A seated toy figure needs the front of her blouse, with collar and belt line. Heights count from the flat top of her skirt, and depths from the neck's axis. The back of the blouse is a 0.3 mm shell that ends 0.4 mm ahead of that axis; its half width there is 17.3 mm at the waist and 20.3 mm at 37 mm up. The skirt is 0.3 mm sheet too. Skirt and back may be pierced. The arms swing beside her, their inner faces 20.9 mm from the middle. A neck 17.6 mm across turns inside the collar and reaches down to 46.5 mm. The front carries no drive load, but hands will grip and squeeze it when the toy is lifted. Dry rooms, 50,000 a year.

This is a visible shell with little load, so 0.3 mm steel sheet is enough, drawn in one direction toward the chest. The form is widest at the side seam and has no undercut. Collar and belt are raised and sunk in the same draw, and give the thin sheet some stiffness.

The sides run 0.4 mm behind the neck's axis and so lap the back shell by 0.8 mm. The front lies outside, and hides the other edge from view. At shoulder height it is 20.6 mm to each side, 0.3 mm clear of the arms. The top edge falls 8° toward the front and stays open for the turning neck.

The trim leaves six tabs standing. Two, 3 mm wide and 25° to each side of the middle, go down through the skirt. Four, 2 mm wide, sit 8.5 and 47.4 mm above the waist; they run back over the seam and fold inward through the back shell. Near both ends of the seam, they keep it from gaping when squeezed.

The part in FreeCAD (millimetres):

```python
"""Torso front. The skirt's flat top is at z = 77.5, the neck's axis is the z axis, and she faces -y."""

import math

import FreeCAD as App
import Part
from FreeCAD import Vector

T = 0.3
TAB_W, TAB_REACH, TAB_R = 3.0, 2.4, 0.1
WAIST = 77.5
WAIST_TABS = 25
TORSO = [(71, 17.6, 14.2, 13.3), (79, 17.6, 14.2, 13.3), (81.5, 17.6, 14.2, 13.3), (85, 18.3, 15, 14), (92, 19.3, 16.7, 14.8), (101, 20.2, 18.2, 15.3), (108, 20.5, 17.6, 15.4),
         (114, 20.6, 15.6, 15.1), (118.5, 20.6, 13.4, 14.6), (121.5, 19.9, 12.1, 14.2), (124, 17.6, 11.1, 13.7), (126, 14.5, 10.5, 13), (128.5, 12.1, 10.2, 12.1), (131, 11, 10.1, 11), (135, 10.5, 10.1, 10.4)]
COLLAR = {-1: [(0, 125.5), (10, 120.5), (28, 118.6), (55, 121), (90, 125.4)], 1: [(0, 128.5), (12, 124.8), (90, 125.4)]}
COLLAR_Z, COLLAR_TILT, COLLAR_UP, BELT_H = 129.6, 8, 0.9, 3.8
LAP = 0.4  # one half shell laps the other
X, Y, Z = Vector(1, 0, 0), Vector(0, 1, 0), Vector(0, 0, 1)
TORSO_TAB = {"through": 1.4, "width": 2, "reach": 1.5}


def side_prism(points, half):
    """An outline in (y, z), so far to each side."""
    corners = [Vector(-half, y, z) for y, z in points]
    return Part.Face(Part.makePolygon(corners + corners[:1])).extrude(X * (2 * half))


def spline(points, start, end):
    """A smooth cubic through points at parameters 0, 1, 2 and so on, with its derivatives at both ends."""
    first, last = points[0] + start * (1 / 3), points[-1] - end * (1 / 3)
    poles = [p * 6 for p in points[1:-1]]
    poles[0] = poles[0] - first * 1.5
    poles[-1] = poles[-1] - last * 1.5
    weights = [3.5] + [4.0] * (len(poles) - 2) + [3.5]
    for k in range(1, len(poles)):
        poles[k] = poles[k] - poles[k - 1] * (1 / weights[k - 1])
        weights[k] -= 1 / weights[k - 1]
    poles[-1] = poles[-1] * (1 / weights[-1])
    for k in reversed(range(len(poles) - 1)):
        poles[k] = (poles[k] - poles[k + 1]) * (1 / weights[k])
    curve = Part.BSplineCurve()
    curve.buildFromPolesMultsKnots([points[0], first] + poles + [last, points[-1]], [4] + [1] * (len(points) - 2) + [4], [float(k) for k in range(len(points))], False, 3)
    return curve.toShape()


def tab(site, through=T, width=TAB_W, reach=TAB_REACH):
    """A tab that passes through a sheet and is folded flat behind it."""
    at, way, fold = site
    across = way.cross(fold)
    run = through + T / 2
    inner, outer = TAB_R, TAB_R + T
    u, v = run - TAB_R - T / 2, TAB_R + T / 2  # the bend's axis
    c = math.sqrt(0.5)

    def spot(a, b):
        return at - across * (width / 2) + way * a + fold * b

    section = [
        Part.LineSegment(spot(0, -T / 2), spot(u, -T / 2)),
        Part.Arc(spot(u, -T / 2), spot(u + outer * c, v - outer * c), spot(run + T / 2, v)),
        Part.LineSegment(spot(run + T / 2, v), spot(run + T / 2, reach)),
        Part.LineSegment(spot(run + T / 2, reach), spot(run - T / 2, reach)),
        Part.LineSegment(spot(run - T / 2, reach), spot(run - T / 2, v)),
        Part.Arc(spot(run - T / 2, v), spot(u + inner * c, v - inner * c), spot(u, T / 2)),
        Part.LineSegment(spot(u, T / 2), spot(0, T / 2)),
        Part.LineSegment(spot(0, T / 2), spot(0, -T / 2)),
    ]
    return Part.Face(Part.Wire([s.toShape() for s in section])).extrude(across * width)


def blend(rows, at):
    """The row at a value of the first column, on smooth curves that don't overshoot."""
    k = max(0, min(len(rows) - 2, sum(row[0] <= at for row in rows) - 1))
    step = rows[k + 1][0] - rows[k][0]
    t = (at - rows[k][0]) / step

    def slope(j, column):
        p, q = ((rows[n + 1][column] - rows[n][column]) / (rows[n + 1][0] - rows[n][0]) for n in (max(j - 1, 0), min(j, len(rows) - 2)))
        return 2 * p * q / (p + q) if p * q > 0 else 0

    return [(1 + 2 * t) * (1 - t) ** 2 * rows[k][c] + t * (1 - t) ** 2 * step * slope(k, c) + t * t * (3 - 2 * t) * rows[k + 1][c] + t * t * (t - 1) * step * slope(k + 1, c)
            for c in range(1, len(rows[0]))]


def oval(angle, half, depth, full):
    """Distance from the middle to a full oval, at an angle from its depth axis."""
    a = math.radians(angle)
    return (abs(math.sin(a) / half) ** full + abs(math.cos(a) / depth) ** full) ** (-1 / full)


def around(angle, radius, z):
    """A point at an angle from the figure's front."""
    return Vector(radius * math.sin(math.radians(angle)), -radius * math.cos(math.radians(angle)), z)


def wall_tab(point, angle):
    """A tab that points down from a curved wall, and is folded inward; point(angle) runs along the wall's outside."""
    inward = Z.cross(point(angle + 1) - point(angle - 1)).normalize()
    inward = inward * -math.copysign(1, inward.dot(point(angle)))
    return point(angle) + inward * (T / 2 + 0.05), Z * -1, inward


def waist_tabs(side):
    return [wall_tab(lambda a: torso_point(a, WAIST, side), s * WAIST_TABS) for s in (-1, 1)]


def torso_point(angle, z, side):
    """A point of the blouse; side is -1 for the front half, 1 for the back, which is a sheet narrower at the seam."""
    half, front, back = blend(TORSO, z)
    lean = math.hypot(1, blend(TORSO, z + 0.5)[0] - blend(TORSO, z - 0.5)[0])
    radius = oval(angle, half - (T + 0.03) * lean * (side > 0), front if side < 0 else back, 2 + 0.7 * min(1, max(0, (128 - z) / 10)))
    off = abs(angle)
    edge = blend(COLLAR[side], off)[0]
    collar = COLLAR_UP * (0.5 + 0.5 * math.tanh((z - edge) / 0.8)) * min(1, 2 * math.cos(math.radians(off))) ** 2 * min(1, max(0, (134 - z) / 4))
    belt = -0.35 * math.exp(-((z - WAIST - BELT_H) / 0.9) ** 2)
    point = around(angle, radius + collar + belt, z)
    return Vector(point.x, -side * point.y, z)


def torso_form(side, i):
    heights = [74 + 1.5 * k for k in range(41)]
    sections = []
    for z in heights:
        points = []
        for k in range(31):
            angle = -90 + 6 * k
            p = torso_point(angle, z, side)
            along = torso_point(min(angle + 2, 90), z, side) - torso_point(max(angle - 2, -90), z, side)
            flat = Vector(math.copysign(1, angle), 0, 0) if k in (0, 30) else Vector(along.y, -along.x, 0).normalize() * -side
            slope = (torso_point(angle, z + 0.4, side) - torso_point(angle, z - 0.4, side)).dot(flat) / 0.8
            points.append(p - flat * (i * math.hypot(1, slope)))
        past = Y * (-side * (5 + i))
        speed = (points[1] - points[0]).Length
        curve = spline(points, Y * (side * speed), Y * (-side * speed))
        lines = [Part.makeLine(a, b) for a, b in ((points[-1], points[-1] + past), (points[-1] + past, points[0] + past), (points[0] + past, points[0]))]
        sections.append(Part.Wire([curve] + lines))
    return Part.makeLoft(sections, True, False, False, 8)


def torso_tabs():
    sites = []
    for z in (86, 124.9):
        at = torso_point(90, z, -1)
        inward = (torso_point(90, z + 0.5, -1) - torso_point(90, z - 0.5, -1)).cross(Y).normalize()
        middle = at + inward * (T / 2)
        sites += [(Vector(s * middle.x, LAP, middle.z), Y, Vector(s * inward.x, 0, inward.z)) for s in (-1, 1)]
    return sites


def torso_room(side):
    """Between waist, collar and side seam."""
    rise = math.tan(math.radians(COLLAR_TILT))
    return side_prism([(-side * LAP, WAIST), (side * 30, WAIST), (side * 30, COLLAR_Z + side * 30 * rise), (-side * LAP, COLLAR_Z - side * LAP * rise)], 30)


def torso_half(side):
    half = torso_form(side, 0).common(torso_room(side)).cut(torso_form(side, T))
    return half.multiFuse([tab(site) for site in waist_tabs(side)]).removeSplitter()


front = torso_half(-1)
front = front.multiFuse([tab(site, **TORSO_TAB) for site in torso_tabs()]).removeSplitter()

result = front
Part.show(result)
```
